Six valve wells in a sealed battery's lid need one common, permanent cover. Positions are from the centre of its recess.

- The recess is 229.5 x 30.5 x 1.8 mm with 1.75 mm corner radii, in V-0 ABS. The top should be flush.
- Six porous discs, 18 mm across, lie on the long centreline at 41 mm pitch, tops 0.8 mm below the floor. Hold them down, but let gas out.
- At 34 kPa, a 10 mm valve pushes its disc up with 0.034 x 78.5 = 2.7 N.
- Keep open the gas duct along the centreline and its 6 mm wide branch to a notch, 0.6 mm deep, at the middle of the rear wall.
- Lengthwise grooves, 2.5 mm wide and 0.2 mm deep, lie 12.5 mm either side of the centreline, free for the joint.
- UL 94 V-0 plastic, with 0.5° of draft.
- 50,000 a year.

The cover is never opened again, so I weld it ultrasonically. That calls for the lid's own resin, V-0 ABS, injection moulded.

The plate is 229 x 30 x 1.8 mm: flush on top, with about 0.25 mm of play all round. Under it stand 24 pointed ridges, 5 mm long and 0.6 mm high, in two rows over the grooves. The groove takes 0.2 mm of their height and the rest melts into it, so the plate lands on the recess floor. None crosses the gas branch.

Over each disc a cross reaches down 0.8 mm and just touches it. Its two bars, 8 mm long and 1 mm wide, cover about 6% of the disc, so gas passes round them.

The gate is in the middle of the rear edge, where the notch gives its stub room. The outer edge has half a degree of draft. The toolmaker has to accept straight crosses and ridge ends.

CAD program (FreeCAD, mm):

```python
"""Cover strip."""

import math

import FreeCAD as App
import Part
from FreeCAD import Vector

draft = 0.5
cells = 6
strip_l = 229
strip_w = 30
strip_r = 1.5
strip_t, boss_l, boss_w = 1.8, 8, 1
ridges, ridge_pitch, ridge_rows, ridge_l, ridge_w, ridge_h = 12, 19.5, 25, 5, 1, 0.6  # energy directors
duct_depth = 0.8
valve_pitch = 41


def rounded_rectangle(length, width, radius, z):
    """A centred wire at the height z."""
    x, y = length / 2, width / 2
    cx, cy = x - radius, y - radius
    up = Vector(0, 0, 1)
    return Part.Wire([
        Part.makeCircle(radius, Vector(cx, cy, z), up, 0, 90),
        Part.makeLine(Vector(cx, y, z), Vector(-cx, y, z)),
        Part.makeCircle(radius, Vector(-cx, cy, z), up, 90, 180),
        Part.makeLine(Vector(-x, cy, z), Vector(-x, -cy, z)),
        Part.makeCircle(radius, Vector(-cx, -cy, z), up, 180, 270),
        Part.makeLine(Vector(-cx, -y, z), Vector(cx, -y, z)),
        Part.makeCircle(radius, Vector(cx, -cy, z), up, 270, 360),
        Part.makeLine(Vector(x, -cy, z), Vector(x, cy, z)),
    ])


def block(size, radius, start, end, taper=draft):
    """A rounded block that narrows from the height start to the height end."""
    length, width = size
    inset = abs(end - start) * math.tan(math.radians(taper))
    return Part.makeLoft([
        rounded_rectangle(length, width, radius, start),
        rounded_rectangle(length - 2 * inset, width - 2 * inset, radius - inset, end),
    ], True, True)


strip = block((strip_l, strip_w), strip_r, 0, strip_t)

# Ridges, drawn as moulded: their tips melt in the ultrasonic weld
features = []
for i in range(ridges):
    x = (i - (ridges - 1) / 2) * ridge_pitch - ridge_l / 2
    for y in (-ridge_rows / 2, ridge_rows / 2):
        profile = Part.makePolygon([
            Vector(x, y - ridge_w / 2, 0),
            Vector(x, y, -ridge_h),
            Vector(x, y + ridge_w / 2, 0),
            Vector(x, y - ridge_w / 2, 0),
        ])
        features.append(Part.Face(profile).extrude(Vector(ridge_l, 0, 0)))

# Crosses that keep the porous discs down, and so the valves on
r = boss_w / 2
c = boss_l / 2 - r
slot = Part.Wire([
    Part.makeLine(Vector(-c, -r, 0), Vector(c, -r, 0)),
    Part.Arc(Vector(c, -r, 0), Vector(c + r, 0, 0), Vector(c, r, 0)).toShape(),
    Part.makeLine(Vector(c, r, 0), Vector(-c, r, 0)),
    Part.Arc(Vector(-c, r, 0), Vector(-c - r, 0, 0), Vector(-c, -r, 0)).toShape(),
])
bar = Part.Face(slot).extrude(Vector(0, 0, -duct_depth))
cross = bar.fuse(bar.rotated(Vector(0, 0, 0), Vector(0, 0, 1), 90)).removeSplitter()
for i in range(cells):
    features.append(cross.translated(Vector((i - (cells - 1) / 2) * valve_pitch, 0, 0)))

result = strip.multiFuse(features).removeSplitter()
Part.show(result)
```
